Six open tube ends on each spraying cart need closing for good, which makes 150 closures a year. All are 25 x 25 mm stainless tube with 2 mm walls and 4 mm outer corner radii, cut square.

One is the top of the spray boom, which is filled with liquid at up to 20 bar. The others are the top of the boom's post and four ends of the bumper; they only have to keep water and dirt out. People brush past the bumper's ends, so nothing may catch on clothes. Chemicals and water reach all of them.

The boom's top sets the thickness, and one pattern then covers all six. The opening is 21 x 21 mm, so 20 bar push on it with 880 N. A square plate held at its edges sees about 0.31 x 2 N/mm² x 21² / 1.5² = 122 MPa at 1.5 mm. 304 yields at around 200 MPa, so 1.5 mm is enough.

A plastic plug would be cheaper, but wouldn't hold the pressure. A threaded plug needs a boss, and nobody has to open these ends.

The outline is the tube's own, 25 x 25 mm with 4 mm corners. The cap lies on the end and is TIG-welded round the edge, where the 2 mm wall and the sheet melt together. With no overhang, there is nothing to catch on. It is laser-cut from 304 sheet, and passivated after welding with the tube it closes.

The model, in CadQuery:

```python
"""Boom cap."""

import cadquery as cq

SKIN = 1.5
MAST = 25
MAST_R = 4

result = (
    cq.Workplane("XY")
    .rect(MAST, MAST)
    .extrude(SKIN)
    .edges("|Z")
    .fillet(MAST_R)
)
```
